A steered drive unit hangs under this piece in a driverless truck, and both are lowered in from above as one. Take the steering axis as datum, x rearward. Two walls, 25 mm thick with inner faces at y = ±235, carry it; ballast begins at ±275. Below sits a slewing bearing of 280 mm with a 224.95 spigot, 5 high, and six M10 threads on a 252 circle, the first 30° from x. The drive unit's motor, with a 200 mm flange, goes in from above and stands up through bearing and plate. A steering servo stands on top at x = 171: 102 mm square flange, 55.95 pilot, four holes for M8 at ±41. Its pinion meshes below with a gear on the steering axis. A cable arm's foot, 155 to 240 mm out at -45°, has two M8 30 mm apart, centred 222 mm out. Three proximity switches, at 180° and ±81°, have M4 holes at radii of 192 and 204. The wheel pushes up with 16 kN. 200 a year.

The spacing of bearing and servo sets the gears' play, so both seats belong in one piece and are finished in one set-up. The rest is a laser-cut plate of S355, 452 x 534 x 25, which clears the ballast by 8 mm a side.

The wheel pushes the plate up off its walls, so eight M12 screws hold it down, with about 2 kN each. Two 10 mm dowel holes fix its place.

The weakest section runs through the 225 bearing seat and the 56 servo seat, where 171 mm of width is left. Each side brings 8 kN at about 167 mm: 1.34 kNm over 17,800 mm³ is 75 MPa, and slightly more at one switch's two M4 holes. That leaves room for the thrust of driving.

The rear edge is at 232 mm, to carry the servo's whole flange. Servo, arm and switches screw into the plate itself. Two M12 threads on opposite sides of the axis take lifting eyes.

The model, in CadQuery:

```python
"""Drive plate."""

import math
import cadquery as cq

WALL_Y = 235
WALL_T = 25
STEER_X = 1200
PLATE_T, PLATE_X = 25, (980, 1432)
MODULE = 3
RING_TEETH = 96
PINION_TEETH = 18
PINION_X = MODULE * (RING_TEETH + PINION_TEETH) / 2
SERVO_PILOT = 56
SLEW_PILOT = (225, 5)
LIFTING_EYES = [(-120, -180), (130, 180)]  # M12, in the drive plate
SWITCH_H = 14
FLAG_REACH = 180
SWITCH_ANGLE = 99
ARM_R = 155
ARM_FOOT = 85
ARM_ANGLE = -45
PITCH = {3: 0.5, 4: 0.7, 5: 0.8, 6: 1, 8: 1.25, 10: 1.5, 12: 1.75, 16: 2, 20: 2.5}
CLEARANCE = {3: 3.4, 4: 4.5, 5: 5.5, 6: 6.6, 8: 9, 10: 11, 12: 13.5, 16: 17.5, 20: 22}
PLATE_DOWEL = (10, 32)
DOWEL_PLAY = 0.05
SIDES = (-1, 1)


def polar(r, angle, centre=(0, 0)):
    return centre[0] + r * math.cos(math.radians(angle)), centre[1] + r * math.sin(math.radians(angle))


def ring_of(count, r, first=0):
    return [polar(r, first + 360 * k / count) for k in range(count)]


def tap_drill(d, length, grip):
    """A blind thread, with the tap drill's run-out and point."""
    pitch = PITCH[d]
    depth, core = length - grip + 1.5 * pitch, (d - pitch) / 2
    floor = -depth - 2 * pitch
    blind = [(0, 1), (d / 2, 1), (d / 2, -depth), (core, -depth), (core, floor), (0, floor - 0.6 * core)]
    return cq.Workplane("XZ").polyline(blind).close().revolve(360, (0, 0, 0), (0, 1, 0)).val()


PLATE_DOWELS_AT = [(0, s * (WALL_Y + WALL_T / 2)) for s in SIDES]
PLATE_SCREWS = [(x - STEER_X, s * (WALL_Y + WALL_T / 2)) for s in SIDES for x in (1010, 1130, 1270, 1390)]
SLEW_SCREWS = ring_of(6, 126, 30)
SERVO_SCREWS = [(PINION_X + x * 41, y * 41) for x in SIDES for y in SIDES]
ARM_SCREWS = [polar(s * 15, ARM_ANGLE + 90, polar(ARM_R + ARM_FOOT - 18, ARM_ANGLE)) for s in SIDES]
SWITCH_SCREWS = [polar(-FLAG_REACH + 8 + x, s * SWITCH_ANGLE) for s in (*SIDES, 0) for x in (-20, -32)]  # both limits, and straight ahead

plate = (
    cq.Workplane("XY")
    .moveTo(sum(PLATE_X) / 2 - STEER_X, 0)
    .rect(PLATE_X[1] - PLATE_X[0], 2 * (WALL_Y + WALL_T) + 14)
    .extrude(PLATE_T)
    .edges("|Z")
    .fillet(15)
    .faces(">Z")
    .workplane(origin=(0, 0, PLATE_T))
    .pushPoints([(0, 0)])
    .hole(SLEW_PILOT[0])
    .pushPoints(PLATE_DOWELS_AT)
    .hole(PLATE_DOWEL[0] + DOWEL_PLAY)
    .pushPoints(LIFTING_EYES)
    .hole(12)
    .pushPoints([(PINION_X, 0)])
    .hole(SERVO_PILOT)
    .pushPoints(PLATE_SCREWS)
    .hole(CLEARANCE[12])
    .pushPoints(SLEW_SCREWS)
    .hole(CLEARANCE[10])
    .pushPoints(SERVO_SCREWS + ARM_SCREWS)
    .hole(8)
)

switch_tap = tap_drill(4, 20, SWITCH_H)
switch_holes = (
    cq.Workplane("XY", origin=(0, 0, PLATE_T))
    .pushPoints(SWITCH_SCREWS)
    .eachpoint(lambda at: switch_tap.moved(at), useLocalCoordinates=True)
)

result = plate.cut(switch_holes)
```
